The hand turns a hose reel's crank by a grip that spins on a fixed steel pin, so that it doesn't rub the palm. From the crank arm's face, the pin is 14 mm across for 113 mm, then has a head 19 mm across and 6 mm high that keeps the grip on. A whole adult hand, often wet, pushes with up to 150 N. The grip must spin freely and not slide about on the pin by more than about 1.5 mm. Sun and rain are constant. We need 30,000 a year.

At this volume a moulded grip pays for its tool, and black, UV-stabilised polypropylene takes sun, wet and handling. It is 114 mm long and swells from 32.5 mm at the arm to 35 mm under the palm, then narrows to 25 mm before a 29 mm end bead that stops the hand slipping off.

A solid grip would sink and cool slowly, so a tapered core hollows it and leaves four fins. They run on the pin in a 14.4 mm bore. The pin's head sits 2 mm deep in a recess in the outer end, which leaves 1 mm of end play.

For wet hands, 25 shallow grooves run round the grip. They stop short of two smooth bands along its sides, where the mould parts, so they don't catch when it opens.

CAD program (FreeCAD, mm):

```python
"""Grip."""

from math import cos, pi, radians, sin, tan
import FreeCAD as App
import Part
from FreeCAD import Vector

GRIP_L, GRIP_ROOT, GRIP_BELLY, GRIP_NECK, BEAD_D, BEAD_L = 114, 32.5, 35, 25, 29, 8
GRIP_RIBS = 25
GRIP_PITCH = 3.4
GRIP_RIB_FROM = 20
GRIP_RIB_DEPTH = 0.7
GRIP_RIB_ARC = 140
CORE_MOUTH, CORE_MID, CORE_END, CORE_L, FIN_T, FIN_DRAFT = 26.5, 24.5, 20.5, 109, 1.6, 0.5  # hollow, with four fins that run on the pin
GRIP_PIN_D = 14
HEAD_D = 19
HEAD_SUNK = 2
EDGE = 1
GRIP_CORE = [(CORE_MOUTH / 2, 0), (CORE_MID / 2, 0.65 * CORE_L), (CORE_END / 2, CORE_L)]

ORIGIN, AXIS = Vector(0, 0, 0), Vector(0, 0, 1)


def polygon_face(points):
    corners = [Vector(x, 0, z) for x, z in points]
    return Part.Face(Part.makePolygon(corners + corners[:1]))


neck, lean = GRIP_L - BEAD_L, tan(radians(FIN_DRAFT))
belly_points = [(GRIP_ROOT / 2, 0), (GRIP_BELLY / 2, 0.4 * neck), (GRIP_NECK / 2, neck)]
belly = Part.Arc(*[Vector(r, 0, z) for r, z in belly_points]).toShape()

core = polygon_face([(0, 0), *GRIP_CORE, (0, CORE_L)]).revolve(ORIGIN, AXIS, 360)
fin_root = FIN_T / 2 + lean * CORE_L
fin = polygon_face(
    [(-FIN_T / 2, 0), (FIN_T / 2, 0), (fin_root, CORE_L), (-fin_root, CORE_L)]
).extrude(Vector(0, 2 * CORE_MOUTH, 0))
fin.translate(Vector(0, -CORE_MOUTH, 0))
for angle in (0, 90):
    core = core.cut(fin.rotated(ORIGIN, AXIS, angle))

bead = Part.Arc(
    Vector(GRIP_NECK / 2, 0, neck),
    Vector(BEAD_D / 2, 0, neck + BEAD_L / 2),
    Vector(GRIP_NECK / 2, 0, GRIP_L),
).toShape()
inside = Part.makePolygon([
    Vector(GRIP_NECK / 2, 0, GRIP_L),
    Vector(0, 0, GRIP_L),
    Vector(0, 0, 0),
    Vector(GRIP_ROOT / 2, 0, 0),
])
grip = Part.Face(Part.Wire([belly, bead, *inside.Edges])).revolve(ORIGIN, AXIS, 360)
bottom = min(grip.Faces, key=lambda face: face.CenterOfMass.z)
grip = grip.makeFillet(EDGE, bottom.Edges)

ribs = []
for i in range(GRIP_RIBS):
    at = belly.valueAt(belly.getParameterByLength(GRIP_RIB_FROM + i * GRIP_PITCH))
    corners = [
        (at.x + GRIP_RIB_DEPTH * cos(a), at.z + GRIP_RIB_DEPTH * sin(a))
        for a in (pi / 3, pi, 5 * pi / 3)
    ]
    ribs.append(polygon_face(corners).revolve(ORIGIN, AXIS, GRIP_RIB_ARC))
ribs = Part.makeCompound(ribs)
for side in (0, 180):
    grip = grip.cut(ribs.rotated(ORIGIN, AXIS, side - GRIP_RIB_ARC / 2))

pin_hole = Part.makeCylinder((GRIP_PIN_D + 0.4) / 2, GRIP_L)
head_hole = Part.makeCylinder((HEAD_D + 1) / 2, HEAD_SUNK, Vector(0, 0, GRIP_L - HEAD_SUNK))
grip = grip.cut(core).cut(pin_hole).cut(head_hole)

result = grip
Part.show(result)
```
